A wafer aligner's top plate has a service slot that is opened now and then. It needs a lid.

- The slot is 62 x 10 mm with round ends, in an aluminium plate 8 thick.
- Wafers and a robot's fork pass above, so nothing may stand over the plate's surface. A pocket will be milled to suit the lid, and rounded out beyond one end of it, so that a fingernail can lift the lid.
- Room on the plate: 100 x 24, centred on the slot.
- It is removed from above with a hex key, and carries no load but a hand's pressure.
- Clean room, wiped with diluted isopropanol.
- Quantity: 400 a year.

Flush on top means countersunk screws, and they set the thickness. An M3 head's cone is 1.86 deep, so 2.5 mm sheet keeps 0.64 of straight hole below it.

Two screws are enough for a lid without load. I set them 78 apart, 8 mm beyond the slot's ends, where the plate below has full metal for their threads. The outline of 91 x 19 then leaves 6.5 from each screw to the end, and the lid rests on 4.5 mm of plate along each side of the slot.

It is laser-cut from 5052-H32, countersunk, tumbled to take off the burr, and anodised so that it can be wiped. Corners of R4 let an ordinary end mill cut the matching pocket.

The model, in OpenSCAD:

```openscad
// Inset plate.

$fn = 96;

CLEAR = [[2.5, 2.9], [3, 3.4], [4, 4.5]];
SUNK_HEAD = 2.24;  // ISO 10642: the head's diameter over the thread's
PLATE_T = 2.5;
INSET_L = 91;
INSET_W = 19;
INSET_R = 4;
INSET_SCREWS = 78;
eps = 0.01;

// A through hole, down from the origin.
module bore(d, depth) {
    translate([0, 0, -depth - eps])
        cylinder(d = d, h = depth + 2 * eps);
}

// The clearance hole and seat of an ISO 10642 screw.
module countersink(d, depth) {
    seat = (SUNK_HEAD - 1) * d / 2;
    bore(lookup(d, CLEAR), depth);
    translate([0, 0, -seat])
        cylinder(r1 = d / 2, r2 = SUNK_HEAD * d / 2 + eps, h = seat + eps);
}

difference() {
    linear_extrude(PLATE_T)
        offset(r = INSET_R)
            square([INSET_L - 2 * INSET_R, INSET_W - 2 * INSET_R], center = true);
    for (x = [-1, 1] * INSET_SCREWS / 2)
        translate([x, 0, PLATE_T])
            countersink(3, PLATE_T);
}
```
